A worm gearmotor turns a robot about its suction cup through a gear pair. It has to be held above those gears, on the carrier in which the cup's spindle runs. Origin on the spindle's axis, at the top of the carrier.

- Motor shaft at (25.2, 24.3), pointing down. M3 threads, 5 mm deep, lie 25 mm to one side of it and 8 mm to the other in x, and ±9 mm in y. Its face has a 10 mm boss.
- Large gear: 28.2 mm radius, top at z = 7.8; screw heads on it reach z = 10.2 within 12 mm of the axis.
- Small gear, on the motor's shaft: 8.8 mm radius, top at z = 8.2.
- Carrier: pockets 6.7 mm across and 1 mm deep, with screw holes from below, at (24, -24), (11, 37.5) and (-27, 21).
- Guide sleeves, 12.4 mm thick, rise at (±35, 0). Ribs on them still reach y = ±7.2 at z = 11, and taper upward.
- A hose elbow with an 8 mm stem must be held on the axis. The stem reaches down into the spindle's 8.1 mm bore, where an O-ring seals the air.
- Motor torque up to 2.5 N m. 1,500 a year.

What is needed is a stiff table on three legs. Glass-filled nylon gives the stiffness, and moulding makes plate and legs in one, so nothing has to be aligned between them.

The plate's underside is at z = 11, 0.8 mm over the screw heads on the gear. It is 2.5 mm thick, so an M3 x 6 enters the motor by 3.5 mm. The heads of these screws hang under the plate, and still clear the large gear by 0.8 mm and the small one by 0.4 mm.

The legs stand outside the gear's rim. Their ends sit in the carrier's pockets, which take the motor's torque sideways, so the 2.9 mm screws from below only have to clamp.

On the axis a raised ring makes the hole for the elbow 4 mm long. It is 0.3 mm wider than the stem: the stem first finds the spindle's bore, and is then bonded here, so the plate's tolerance does not press on the air seal. The outline steps back round the guide sleeve.

CAD program (CadQuery, mm):

```python
"""Motor plate. The top of the carrier, the brief's z = 0, lies at z = 50.5 here."""

import math
import cadquery as cq

DRAFT = 1.0
FINE_DRAFT = 0.6  # on the legs, the ring and the pilot holes
PILOT = 2.3  # hole for a 2.9 thread-forming screw
CLEAR = 3.4  # hole that passes a 2.9 or M3 screw
BOSS_D = 6.0
ROD_X = 35
HUB_TOP = 50.5
TURN_TEETH = 55
TURN_PINION_TEETH = 15
TURN_WAY = 44
TURN_AT = tuple((TURN_TEETH + TURN_PINION_TEETH) / 2 * f(math.radians(TURN_WAY)) for f in (math.cos, math.sin))
PLATE_T, MOTOR_PLATE_Z, POST_PILOT, STEM_D = 2.5, 61.5, 1, 8
PLATE_POSTS = [(24, -24), (11, 37.5), (-27, 21)]
TURN_MOTOR_HOLES = [(x, y) for x in (-25, 8) for y in (-9, 9)]


def tan(degrees):
    return math.tan(math.radians(degrees))


def outline(points):
    """The face inside corners (x, y, radius), listed anticlockwise."""
    corners = [(x, y) for x, y, _ in points]
    sketch = cq.Sketch().polygon(corners + corners[:1])
    for x, y, radius in points:
        sketch = sketch.reset().vertices(cq.selectors.NearestToPointSelector((x, y, 0))).fillet(radius)
    return sketch.reset()


def peg(at, d, start, end, draft=FINE_DRAFT):
    """A round boss or hole, d across at height start; it narrows toward end by the draft."""
    long = end - start
    cone = cq.Solid.makeCone(d / 2, d / 2 - long * tan(draft), long, cq.Vector(*at, start), cq.Vector(0, 0, 1))
    return cq.Workplane(obj=cone)


def pilot(at, mouth, end):
    return peg(at, PILOT + 0.05, mouth, end)


low, top = MOTOR_PLATE_Z, MOTOR_PLATE_Z + PLATE_T
x, y = TURN_AT
plan = [(ROD_X - 7, -34, 4), (ROD_X - 7, y - 16.5, 1), (x + 14.5, y - 16.5, 3), (x + 14.5, y + 18, 4), (0, y + 18, 6), (-36, 22, 4), (-7, -7, 6)]

plate = cq.Workplane("XY", origin=(0, 0, low)).placeSketch(outline(plan)).extrude(PLATE_T, taper=DRAFT)
plate = plate.union(peg((0, 0), STEM_D + 4.4, top, top + 1.5))
for at in PLATE_POSTS:
    plate = plate.union(peg(at, BOSS_D + 0.6, HUB_TOP - POST_PILOT, low, -FINE_DRAFT))  # their ends sit in pockets of the carrier
for at in PLATE_POSTS:
    plate = plate.cut(pilot(at, HUB_TOP - POST_PILOT, low))
plate = plate.cut(peg((0, 0), STEM_D + 0.3, low, top + 1.5, -0.5))  # the elbow's stem finds the spindle's bore, and is then bonded here

motor = cq.Workplane("XY", origin=(x, y, low))
plate = plate.cut(motor.pushPoints(TURN_MOTOR_HOLES).circle(CLEAR / 2).extrude(PLATE_T))
plate = plate.cut(motor.circle(10.2 / 2).extrude(PLATE_T))

result = plate
```
